Behind the digging edge of a towed sand sifter, this part carries the 855 mm wide blade strip, leads the sand back onto a shaking screen between walls 882 mm apart, and swings on a level axis to set the depth. In its own frame, from that axis (forward, up), the strip bolts on with six M6, 160 mm apart, 135 forward and 20 down. Fixed 12 mm journals carry the part at each side, between faces 875 mm apart. A 25 mm square cross tube, 33 behind the axis and 134 above it, takes the actuator and meets the stops. A second 25 mm square tube, with 3 mm walls, is welded across under the part, 55 in front of the axis, and stiffens it. A buried stone pushes the edge back with 2.2 kN, 123 mm below the axis. The screen starts 5 mm behind the axis and about 28 below it. Wet sand scours the part; ten a year.

The part is a floor and two levers, so I fold it from one 4 mm sheet of S355: a floor with an ear at each side that rises past the journal to the cross tube. The ears also keep the sand from spilling sideways.

Over the ears it is 872 mm wide. That leaves 1.5 mm of play to each face, and 5 mm to the screen's walls.

The floor runs from 150 mm in front of the axis to 10 mm behind it. Tilted for work, its back edge hangs over the start of the screen, and the sand drops onto it.

When the stone's push is held by the stops, they answer with 2,200 x 123 / 134 = 2.0 kN, and the journals carry the sum, 4.2 kN. With the stone in the middle, each ear bears 2,100 / (12 x 4) = 44 MPa. A stone at an end of the strip loads one ear with nearly the whole 4.2 kN, so 88 MPa at most, which S355 carries easily.

The floor couldn't take that push alone. At the stops it is tilted 32 degrees, so 2,200 x sin 32 = 1,166 N bends it between the ears: 1,166 x 864 / 4 = 252 N m, or 590 MPa in a section of 160 x 4. With the tube welded under it, that falls to about 93 MPa.

The 12.3 mm journal holes are drilled in line after bending; folded ears alone wouldn't line up well enough.

The part in FreeCAD (millimetres):

```python
"""Blade pan. Its ears lead the sand between the screen's walls, and rise to the cross tube (YOKE). The origin lies on the axis; y runs backward and z up."""

import math
import FreeCAD as App
import Part
from FreeCAD import Vector

TUBE = 25
TRAILER_X = 510
INSIDE_X = TRAILER_X - TUBE
BLADE_SCREWS = [(-400 + 160 * k, -135) for k in range(6)]
PAN_X = 436
PAN_Z = -20
PAN_T = 4
YOKE = (33, 134)
X = Vector(1, 0, 0)
Y = Vector(0, 1, 0)
Z = Vector(0, 0, 1)


def holes(normal, points, d, reach=12):
    """Holes square to a plane, `reach` to each side of it."""
    return [Part.makeCylinder(d / 2, 2 * reach, p - normal * reach, normal) for p in points]


def bend(s, r):
    """The quarter arc of a bend at the pan's side s, from the floor up to the ear."""
    x, z = PAN_X - 2 * PAN_T, PAN_Z + PAN_T
    c = r * math.sqrt(0.5)
    return Part.Arc(Vector(s * x, -150, z - r), Vector(s * (x + c), -150, z - c), Vector(s * (x + r), -150, z)).toShape()


inside, (u, v) = PAN_X - PAN_T, YOKE
floor_x = inside - PAN_T
bend_z = PAN_Z + PAN_T

# The floor with its two bends
section = Part.Wire([
    bend(-1, 2 * PAN_T),
    Part.makeLine(Vector(-floor_x, -150, PAN_Z - PAN_T), Vector(floor_x, -150, PAN_Z - PAN_T)),
    bend(1, 2 * PAN_T),
    Part.makeLine(Vector(PAN_X, -150, bend_z), Vector(inside, -150, bend_z)),
    bend(1, PAN_T),
    Part.makeLine(Vector(floor_x, -150, PAN_Z), Vector(-floor_x, -150, PAN_Z)),
    bend(-1, PAN_T),
    Part.makeLine(Vector(-inside, -150, bend_z), Vector(-PAN_X, -150, bend_z)),
])
pan = Part.Face(section).extrude(Y * 160)

ears = []
for s in (-1, 1):
    ear = [Vector(s * inside, y, z) for y, z in ((-150, bend_z), (10, bend_z), (10, PAN_Z + 2 * PAN_T), (38, -4), (u + 17, v - 20), (u + 17, v + 13), (u + 13, v + 17), (u - 13, v + 17), (u - 19, v + 8), (-30, 58), (-105, 36), (-150, 22))]
    ears.append(Part.Face(Part.makePolygon(ear + ear[:1])).extrude(X * s * PAN_T))
pan = pan.multiFuse(ears).removeSplitter()

pan = pan.cut(holes(X, [Vector(0, 0, 0)], 12.3, INSIDE_X))
pan = pan.cut(holes(Z, [Vector(x, y, PAN_Z) for x, y in BLADE_SCREWS], 6.6))

result = pan
Part.show(result)
```
